- Job: push oil out of the cylinder of a hand-worked lubrication pump, 12.2 mm a stroke, 10,000 pumps a year.
- Datum: the shoulder at the inner end of the 25 H8 bore. The opening beyond it is 20 mm wide, and the shoulder ends the stroke.
- A hardened cam nose, 8 mm radius and 16 mm wide, presses on the outer end, up to 2 mm off the axis. At rest it touches 43.7 mm from the datum.
- Return spring: 17.4 mm outside, 19 mm long when solid. It stands 5.5 mm beyond the shoulder and must be 35.2 mm long at rest.
- Seal: O-ring 20.8 x 2.4 mm.
- A flange with an 18 mm wide slot lies 32.7 mm from the datum. It must hold the plunger in before the cam is fitted.
- Oil at 14.7 bar, 22 bar in test. A hard pull against the shoulder gives 1,775 N.
- Mineral oil, 5 to 40 °C.

The hardest-worked spot is the end under the cam. At 1,775 N the line contact reaches 0.418 × √(1,775 × 210,000 / (11 × 8)) = 860 MPa, too much for soft C45. So I turn the plunger from C45 bar, induction harden the tail and grind its face and the skirt.

The length is 43.7 − 12.2 = 31.5 mm. The 12 mm tail passes the flange's slot, while the 24.96 mm body cannot, so the spring cannot push the plunger out during assembly.

The spring sits in a pocket 18 mm wide and 17.5 mm deep. At full stroke it still has 17.5 + 5.5 = 23 mm, 4 mm more than its solid length. Without the pocket it would go solid first.

The O-ring groove is 21 mm at its root, which squeezes the cord by 0.4 of 2.4 mm, or 17%. The wall between groove and pocket is 1.5 mm and carries 1,775 / 92 = 19 MPa. A long chamfer leads the skirt into the bore.

The part in build123d (millimetres):

```python
"""Plunger. Z = 0 is its inner end, which meets the bore's shoulder only at full stroke; Z points to the cam."""

from build123d import *

BORE = 25
PLUNGER_D, PLUNGER_L, TAIL_D, TAIL_L, TAIL_R = 24.96, 31.5, 12, 12, 1
PLUNGER_POCKET_D, PLUNGER_POCKET_L, PLUNGER_LEAD = 18, 17.5, 0.5
GROOVE_D = 21
GROOVE_W = 3.2
GROOVE_AT = 4
UP = (Align.CENTER, Align.CENTER, Align.MIN)


def profile(corners, plane=Plane.XZ):
    """A face through corners (u, v) or (u, v, corner radius)."""
    with BuildSketch() as sketch:
        with BuildLine():
            Polyline([c[:2] for c in corners], close=True)
        make_face()
        for c in corners:
            if len(c) == 3 and c[2]:
                fillet(sketch.vertices().sort_by_distance(c[:2])[0], c[2])
    face = sketch.face()
    return plane.from_local_coords(face if face.normal_at().Z > 0 else -face)


def make_ring(outer, inner, length):
    with BuildPart() as ring:
        with BuildSketch():
            Circle(outer / 2)
            Circle(inner / 2, mode=Mode.SUBTRACT)
        extrude(amount=length)
    return ring.part


r, body, c = PLUNGER_D / 2, PLUNGER_L - TAIL_L, PLUNGER_LEAD
with BuildPart() as plunger:
    revolve(profile([(0, 0), (r - c, 0), (r, 3 * c), (r, body - c), (r - c, body), (TAIL_D / 2, body, TAIL_R), (TAIL_D / 2, PLUNGER_L - c),
                     (TAIL_D / 2 - c, PLUNGER_L), (0, PLUNGER_L)]), Axis.Z)
    with Locations((0, 0, GROOVE_AT)):
        add(make_ring(BORE + 1, GROOVE_D, GROOVE_W), mode=Mode.SUBTRACT)
    Cylinder(PLUNGER_POCKET_D / 2, PLUNGER_POCKET_L, align=UP, mode=Mode.SUBTRACT)

result = plunger.part
```
